Needed: 1,200 a year of the part that keeps a pair of bearings in its housing, three in each lifting robot.

A vertical lead screw, 16 mm thick, turns in two angular-contact bearings, 12 x 28 x 8 mm. They lie in a round aluminium housing of 54 mm diameter, with the upper bearing's face flush with the housing's top. The screw's shoulder rests on the inner ring. The housing has four 5.5 mm through holes on a 42 mm circle, above threads in the base plate below it.

The load normally pushes down into the housing. If the robot brakes hard with the load off centre, one screw is pulled up with about 1 kN, and your part must hold the outer ring. It must touch neither the inner ring nor the screw. The nut comes down to 47 mm above the housing. The place is dry, with some grease.

A flat ring is enough, because housing and outer ring lie flush. I cut it by laser from 3 mm S235, then tumble and zinc-plate it.

The bore is 24 mm. It leaves 4 mm clear round the 16 mm screw, stays off the inner ring, and still laps the 28 mm outer ring by 2 mm all round. The outside matches the housing's 54 mm. Four 5.5 mm holes on the 42 mm circle let the same screws clamp cover and housing to the base.

The pull of 1 kN acts about 8 mm inside the screws. Over the ring's length at the bearing's edge, some 88 mm, a 3 mm plate has a section modulus of 132 mm³, which gives about 60 MPa. That is well below 235.

CAD program (CadQuery, mm):

```python
"""Bearing cover."""

import cadquery as cq

SHOULDER_D = 24
HOUSING_D = 54
HOUSING_PCD = 42
COVER_T = 3
CLEAR = {3: 3.4, 4: 4.5, 5: 5.5, 6: 6.6, 8: 9}

cover = (
    cq.Workplane("XY")
    .circle(HOUSING_D / 2)
    .circle(SHOULDER_D / 2)
    .extrude(COVER_T)
    .faces(">Z")
    .workplane(origin=(0, 0, COVER_T))
    .polarArray(HOUSING_PCD / 2, 45, 360, 4)
    .hole(CLEAR[5])
)

result = cover
```
